Accessory for a toy robot: a knight's shield that the child plugs into either fist and pulls out again, thousands of times. 100,000 a year.

- The fist has an opening 28 mm deep, open at both ends. It is narrowest at mid-depth, 11.9 mm across, and widens to 12.1 mm 7 mm either side of that and to over 12.5 mm beyond. Its middle lies 14 mm above the fist's lower end, 65 mm below the forearm's top and 14 mm from the forearm's inner side.
- The shield should cover the forearm and fist behind it, about 45 mm wide and 80 mm long, with a good margin.
- It may weigh 35 g at most, or the arm sinks.
- It has to stay in the fist without a catch, at any angle about the opening.
- A child may lean on its tip with 15 N.
- It gets dropped and stepped on, and must have no sharp points.
- Its face is what the buyer sees through the box, so no dents or sink marks.

I make shield and peg in one ABS moulding, so nothing can come loose.

The peg does the holding. It tapers from about 12.5 mm at the shield's back to 11.75 mm near its end, so it starts easily in the 11.9 mm opening and then wedges. It is round and can be set at any angle. It is also hollow: a solid 12 mm peg would leave a sink mark in the face. It would still leave a ring, because its wall is 2.2 mm thick where it meets the 2.2 mm face, and about 1.3 mm is the most that doesn't show. So the face has a ring groove over that wall, 2 mm wide and 0.5 mm deep, to hide the mark, and the lines engraved in the centre panel end above it. The point is 64 mm away and the top 76 mm. With 15 N on the farther one, the peg's root sees 15 × 76 / 148 = 7.7 MPa. In the fist it is thinner and sees 15 × 76 / 110 = 10.4 MPa.

The weak spot is the face round the peg. Alone, as a flat plate 2.2 mm thick on a 12.8 mm peg, it would see 6 × 1140 / (π × 12.8 × 2.2²) = 35 MPa, and ABS yields at about 40 MPa; the groove makes it weaker still. So ribs join peg and face inside the hollow, two toward the point and two toward the top, each 20 mm long and 11 mm deep. They are 0.7 mm thick at the free edge and 0.9 mm at the face, thin enough not to show. With the face, each has a section modulus of about 32 mm³, and a pair sees 1140 / 64 = 18 MPa.

The shield is 140 mm long and 77 mm wide, a domed shell with a rim round its hollow back. With its point down it covers forearm and fist: it ends 76 mm above the peg, and the forearm reaches 65 mm. Beside the forearm 7 mm are left, and 4 mm at the sloping top corners, where the forearm has narrowed. For this the peg sits 6 mm from the shield's middle, toward the point; 20 mm higher, the shield would end 56 mm above it and leave the forearm's top bare. The dome makes it stiff at mostly 1.3 to 2.3 mm of thickness, and I estimate 23 g. The raised centre is hollowed from behind too, so it stays near the same thickness. Solid, the studs, the rivets and the trim near the top would be 3.2 to 3.6 mm thick and would sink, so they are hollowed from behind by 1.5 mm as well, which leaves about 1.7 to 2.3 mm.

Border, centre panel, studs and rivets are steps of 0.7 to 2 mm in the face, and the outline's sharper corners are rounded, the point to 4 mm.

The part in build123d (millimetres):

```python
"""Shield."""

import math
from bisect import bisect
from functools import cache
from itertools import accumulate
from typing import NamedTuple
from build123d import *

WALL = 1.6
DRAFT = 1.2
SUBTRACT = Mode.SUBTRACT


class Side(NamedTuple):
    """One side of a parting plane: u and v lie in the plane, and the mould opens along w."""

    u: Vector
    v: Vector
    w: Vector
    origin: Vector = Vector()

    def at(self, u, v, w=0.0):
        return self.origin + self.u * u + self.v * v + self.w * w


X, Y, Z = Vector(1, 0, 0), Vector(0, 1, 0), Vector(0, 0, 1)
UP = Side(X, Y, Z)


def cos(angle):
    return math.cos(math.radians(angle))


def tan(angle):
    return math.tan(math.radians(angle))


def flipped(points):
    return [(-p[0], *p[1:]) for p in reversed(points)]


def both(half):
    """An outline from its right half; corners are (u, v) or (u, v, radius)."""
    return [*half, *(p for p in flipped(half) if p[0])]


def pairs(*points):
    return [*points, *(p for p in flipped(points) if p[0])]


def oblong(u0, u1, v0, v1, r=0):
    return [(u0, v0, r), (u1, v0, r), (u1, v1, r), (u0, v1, r)]


def inset(outline, by):
    """The outline, moved inward all round."""
    spots = [Vector(*p[:2]) for p in outline]
    hand = math.copysign(1, sum(a.cross(b).Z for a, b in zip(spots, spots[1:] + spots[:1])))
    out = []
    for k, p in enumerate(outline):
        a, b = (spots[k] - spots[k - 1]).normalized(), (spots[(k + 1) % len(spots)] - spots[k]).normalized()
        moved = spots[k] + Z.cross(a + b) * (hand * by / (1 + a.dot(b)))
        radius = p[2] if len(p) > 2 else 0
        out.append((moved.X, moved.Y, radius and max(radius - math.copysign(1, hand * a.cross(b).Z) * by, 0.2)))
    return out


def stroke(path, width):
    """The outline of a groove or rib along a path."""
    spots, left, right = [Vector(*p) for p in path], [], []
    ways = [(b - a).normalized() for a, b in zip(spots, spots[1:])]
    for p, a, b in zip(spots, ways[:1] + ways, ways + ways[-1:]):
        out = Z.cross(a + b) * (width / 2 / (1 + a.dot(b)))
        left.append(((p + out).X, (p + out).Y))
        right.append(((p - out).X, (p - out).Y))
    return right + left[::-1]


def contour(side, outline, w):
    spots, corners, edges = [side.at(*p[:2], w) for p in outline], [], []
    for k, p in enumerate(outline):
        a, b = (spots[k - 1] - spots[k]).normalized(), (spots[(k + 1) % len(spots)] - spots[k]).normalized()
        half, radius = math.acos(max(a.dot(b), -1)) / 2, p[2] if len(p) > 2 else 0
        leg, sag = radius / math.tan(half), radius / math.sin(half) - radius
        corners.append((spots[k] + a * leg, spots[k] + (a + b) * (sag / 2 / math.cos(half)), spots[k] + b * leg))
    for this, after in zip(corners, corners[1:] + corners[:1]):
        if (this[0] - this[2]).length > 1e-6:
            edges.append(Edge.make_three_point_arc(*this))
        if (this[2] - after[0]).length > 1e-6:
            edges.append(Edge.make_line(this[2], after[0]))
    return Wire(edges)


def block(side, outline, *levels):
    """An outline extruded through levels (w, inset) or (w, another outline): drafts, bevels and steps."""
    return Solid.make_loft([contour(side, how if isinstance(how, list) else inset(outline, how), w) for w, how in levels], ruled=True)


def pad(side, outline, start, end, draft=DRAFT):
    """An extrusion that has its size at start, and narrows by the draft toward end."""
    return block(side, outline, (start, 0), (end, abs(end - start) * tan(draft)))


def pin(side, at, *levels):
    """A round boss or hole through levels (w, diameter)."""
    return sleeve(side, at, levels, [(levels[0][0], 0), (levels[-1][0], 0)])


ROUND = (1, 0), (1, 0.175), (0.906, 0.523), (0.523, 0.906), (0, 1.047)  # poles of a quarter ellipse
SQUARE = (1, 0), (1, 0.45), (1, 1), (0.62, 1), (0, 1)  # and of a nearly square corner


def chords(rows):
    return [math.hypot(b[0] - a[0], max(abs(q - p) for p, q in zip(a[1:4], b[1:4]))) for a, b in zip(rows, rows[1:])]


def faired(rows, count):
    """Rows at even steps, on curves that pass through the given ones and never overshoot them."""
    steps = chords(rows)
    run = [0, *accumulate(steps)]
    rates = [[(q - p) / h for p, q in zip(a, b)] for a, b, h in zip(rows, rows[1:], steps)]
    slopes = [rates[0], *([2 * p * q / (p + q) if p * q > 0 else 0 for p, q in zip(a, b)] for a, b in zip(rates, rates[1:])), rates[-1]]
    out = []
    for i in range(count):
        s = i * run[-1] / (count - 1)
        k = min(bisect(run, s), len(steps)) - 1
        t, h = (s - run[k]) / steps[k], steps[k]
        out.append([(1 + 2 * t) * (1 - t) ** 2 * a + t * (1 - t) ** 2 * h * p + t * t * (3 - 2 * t) * b + t * t * (t - 1) * h * q for a, b, p, q in zip(rows[k], rows[k + 1], slopes[k], slopes[k + 1])])
    return out


def sunk(rows, wall, open_start):
    """The rows that lie one wall inside the given ones, or outside if the wall is negative."""
    places, reach, pick = [r[0] for r in rows], abs(wall), min if wall > 0 else max
    first, last = places[0] + (0 if open_start else wall if wall > 0 else 0.8 * wall), places[-1] - (wall if wall > 0 else 0.8 * wall)
    out = []
    for v in (first + (last - first) * (1 - cos(k * 1.5)) / 2 for k in range(121)):
        near = [(r, math.copysign(math.sqrt(max(wall**2 - (r[0] - v) ** 2, 0)), wall)) for r in rows[bisect(places, v - reach) : bisect(places, v + reach)]]
        own = rows[min(bisect(places, v), len(rows) - 1)]
        out.append([v, -pick(-r[1] - d for r, d in near), pick(r[2] - d for r, d in near), pick(r[3] - d for r, d in near), *own[4:]])
    return [[out[0][0] - 1, *out[0][1:]], *out] if open_start else out


@cache
def skin(side, rows, wall=0.0, open_start=False, count=15):
    """Half a sculpted body, lofted along v through rows (v, u0, u1, height, fullness): fullness 0 is an ellipse and 1 nearly square, and may be a pair for the two flanks.
    With a wall it is the room inside the shell, and with a negative one the face of a raised panel. Flanks and ends have their draft."""
    fine = faired([(*r[:4], *(r[4] if isinstance(r[4], tuple) else (r[4], r[4]))) for r in rows], 900)
    sections = []
    for v, u0, u1, high, *full in faired(sunk(fine, wall, open_start) if wall else fine, count):
        shear = tan(DRAFT) * (1 - 2 * (v - rows[0][0]) / (rows[-1][0] - rows[0][0]))
        quarters = [[(way * (a + f * (c - a)), high * (b + f * (d - b))) for (a, b), (c, d) in zip(ROUND, SQUARE)] for way, f in zip((-1, 1), full)]
        crest = (0, (quarters[0][-1][1] + quarters[1][-1][1]) / 2)
        poles = [side.at((u0 + u1) / 2 + a * ((u1 - u0) / 2 - w * tan(DRAFT)), v + w * shear, w) for a, w in (*quarters[0][:-1], crest, *quarters[1][-2::-1])]
        sections.append(Wire([Edge.make_bspline(poles, [0, 0, 0, *range(7), 6, 6, 6], 3), Edge.make_line(poles[-1], poles[0])]))
    faces = sorted(Solid.make_loft(sections).faces(), key=lambda f: (f.position_at(0.5, 0.5) - side.origin).dot(side.w))
    return Solid(Shell([Face(faces[0].outer_wire()), *faces[1:]]))


def centred(*rows):
    """Rows (v, half width, height, fullness) of a body that is symmetric about u = 0."""
    return tuple((v, -half, half, high, full) for v, half, high, full in rows)


def sleeve(side, at, outside, bore):
    """A hollow boss, through levels (w, diameter) of its outside and its bore."""
    spots = [side.at(at[0] + d / 2, at[1], w) for w, d in (*outside, *reversed(bore))]
    return Solid.revolve(Face(Wire.make_polygon(spots)), 360, Axis(side.at(*at[:2]), side.w))


def handed(outline, hand):
    return outline if hand > 0 else flipped(outline)


def one(builder):
    (solid,) = builder.part.solids()
    return solid


GROOVE = 1.1
GRIP_D = 12
SHIELD = both([(6, -70, 4), (26, -48, 12), (33, -17), (37.3, -9, 4), (38.7, 8, 40), (37, 36, 10), (28, 54.5, 1.5), (25, 52.5), (22, 59, 3), (9, 65), (5.5, 70, 2)])
SHIELD_ROWS = centred((-78, 21, 2.5, 0), (-60, 31, 5.8, 0), (-35, 38, 9, 0), (0, 41.5, 11, 0), (35, 41, 10.3, 0), (60, 35, 7.5, 0), (78, 24, 4, 0))
SHIELD_FACE = both([(0, -63, 1), (20.5, -40, 20), (25.5, -21), (45, -13), (45, 75)])
SHIELD_BOSS = both([(0, -32, 1), (22, -6, 2), (23, 10, 2), (18, 18), (15.5, 38, 2), (0, 56, 1)])
SHIELD_CROWN = both([(0, -22, 1), (12.5, -4.5, 2), (13.3, 34, 2), (0, 52, 1)])
SHIELD_TRIM = both([(4.5, 59), (17.5, 49.5), (21, 31), (25, 26), (24, 51), (20.5, 57.7), (8, 63.7), (4.8, 68.7)])
SHIELD_LINE = [(1.2, 47), (10.5, 33), (9.9, 13), (1.2, 4)]  # ends above the ring groove over the peg
SHIELD_STUDS, SHIELD_STUD_D = pairs((11.5, -36)), 8.5
SHIELD_RIVETS, SHIELD_RIVET_D = pairs((32.5, -1)), 4
SHIELD_PEG_AT, SHIELD_PEG_L, SHIELD_PEG_END = (0, -6), 32, 11.2
SHIELD_RIBS = [oblong(u - 0.35, u + 0.35, *span) for u in (-3, 3) for span in ((-31.5, -10.5), (-1.5, 19.5))]  # from the peg's wall toward the point and the top


def shield_room(wall):
    return [skin(UP, SHIELD_ROWS, wall - high, count=9) & pad(UP, inset(outline, wall), 0, 20) for high, outline in ((0.3, SHIELD), (2.1, SHIELD_BOSS))]


def shield_hollows():
    """They thin the face behind its trim, studs and rivets, so that these don't sink."""
    rounds = [pin(UP, p, (2, d - 1.8), (12, d - 2.2)) for spots, d in ((SHIELD_STUDS, SHIELD_STUD_D), (SHIELD_RIVETS, SHIELD_RIVET_D)) for p in spots]
    return [skin(UP, SHIELD_ROWS, -0.2, count=9) & hollow for hollow in (pad(UP, inset(SHIELD_TRIM, 1), 2, 20), *rounds)]


@cache
def make_shield():
    layer = lambda high, outline: skin(UP, SHIELD_ROWS, -high, count=9) & pad(UP, outline, 0, 20)
    with BuildPart() as room:
        add(shield_room(WALL))
        add([pad(UP, outline, 0.4, 20, -0.55) for outline in SHIELD_RIBS], mode=SUBTRACT)  # ribs thicken toward the face
    with BuildPart() as shield:
        add(layer(1, SHIELD))
        add(pad(UP, oblong(-50, 50, -80, -10), 1, 20, 0) - pad(UP, SHIELD_FACE, 0.5, 21) - skin(UP, SHIELD_ROWS, count=9), mode=SUBTRACT)
        add([layer(2, SHIELD_BOSS), layer(1.9, SHIELD_TRIM)])
        add(layer(2.7, SHIELD_CROWN))
        add([pad(UP, handed(stroke(SHIELD_LINE, 1.3), hand), 7, 20, -0.6) - skin(UP, SHIELD_ROWS, -2.15, count=9) for hand in (1, -1)], mode=SUBTRACT)
        add(sleeve(UP, SHIELD_PEG_AT, [(10, GRIP_D + 0.5), (16, GRIP_D + 0.7)], [(10, GRIP_D - 3.3), (16, GRIP_D - 3.5)]) - skin(UP, SHIELD_ROWS, -2.2, count=9), mode=SUBTRACT)  # hides the sink mark over the peg's wall
        studs = [pin(UP, (u, v), (5, SHIELD_STUD_D + 0.2), (10.2, SHIELD_STUD_D), (10.8, SHIELD_STUD_D - 1.2)) - pad(UP, stroke([(u - 2, v - 2), (u + 2, v + 2)], GROOVE), 11, 10.3) for u, v in SHIELD_STUDS]
        add(studs + [pin(UP, p, (5, SHIELD_RIVET_D + 0.1), (8.9, SHIELD_RIVET_D), (9.3, SHIELD_RIVET_D - 1)) for p in SHIELD_RIVETS])
        add(room, mode=SUBTRACT)
        add(shield_hollows(), mode=SUBTRACT)
        add(sleeve(UP, SHIELD_PEG_AT, [(12.4, GRIP_D + 0.8), (0.8 - SHIELD_PEG_L, GRIP_D - 0.25), (-SHIELD_PEG_L, SHIELD_PEG_END)], [(12.4, GRIP_D - 3.6), (-SHIELD_PEG_L, GRIP_D - 2.8)]))
    return one(shield)


result = make_shield()
```
